A test pole hangs under a drone in two clamps, and the user slides it fore and aft to balance the aircraft. Design the lower half of the clamp.

Take the pole's axis as datum. The pole is 22 mm in diameter and wears a rubber sleeve of 25 mm outside diameter and 20 mm length in the clamp. The upper half is 48 mm wide and 20 mm long. Its flat underside lies 0.5 mm above the axis, with two M4 threads at 18.5 mm to either side, halfway along. Hand-turned screws 30 mm long come up from below, and the threads are 15 mm deep.

The pole's overhang loads the front clamp most: a hard landing brings up to 65 N downward. It works outdoors, close to high voltage, so no metal here beyond the screws. Yearly need: 120.

The cap has to insulate, shrug off rain and take repeated clamping. Acetal does all three and mills cleanly from plate, which suits 120 simple blocks.

It matches the upper half at 48 × 20 mm. A half-round seat of 25 mm diameter holds the rubber sleeve. The top face stops 0.5 mm below the axis, so 1 mm stays open between the halves and the screws squeeze rubber before plastic meets plastic.

The bottom is 17 mm below the axis, which leaves 4.5 mm under the seat. Taken as a beam on two screws 37 mm apart, 65 N gives 0.6 N m and about 9 MPa there. The same height lets a 30 mm screw reach 12.5 mm into the thread above.

The screws themselves load the cap more than the landing does. Turned by finger to some 0.3 N m, each pulls about 200 N. With those 400 N spread over the seat's 25 mm, the beam sees 2.5 N m and about 36 MPa, or 45 MPa with the landing on top. Acetal yields at about 65 MPa, so the cap holds, but the screws are for fingers only: pliers would overload it. Their pull stays on while the clamp is shut, and acetal creeps under it, so the grip slackens in time: tighten the screws again before each flight, and loosen them for storage.

The two holes are 4.5 mm, plain and right through, so the screws turn freely by hand. The outer corners have a 1 mm radius.

The model, in build123d:

```python
"""Clamp cap. x is up from the pole's axis, and z runs along it from one end of the cap."""

from build123d import *

HANGER_T = 20
CLAMP_W = 48
CLAMP_H = 17
CLAMP_SPLIT = 1
LINER_D = 25
THUMB_Y = 18.5
CUT = Mode.SUBTRACT
STANDING = (Align.CENTER, Align.CENTER, Align.MIN)
SIDES = (1, -1)  # either side of the pole


def facing(at, way, x_dir=None):
    """A place at a point, with its z along way."""
    return Plane(Vector(at), x_dir=x_dir, z_dir=Vector(way)).location


def rod(a, b, d, mode=Mode.ADD):
    run = Vector(b) - Vector(a)
    with Locations(facing(a, run)):
        Cylinder(d / 2, run.length, align=STANDING, mode=mode)


with BuildPart() as cap:
    with BuildSketch():
        with Locations((-(CLAMP_H + CLAMP_SPLIT / 2) / 2, 0)):
            RectangleRounded(CLAMP_H - CLAMP_SPLIT / 2, CLAMP_W, 1)
        Circle(LINER_D / 2, mode=CUT)
    extrude(amount=HANGER_T)
    for s in SIDES:
        rod((0, s * THUMB_Y, HANGER_T / 2), (-CLAMP_H, s * THUMB_Y, HANGER_T / 2), 4.5, CUT)

result = cap.part
```
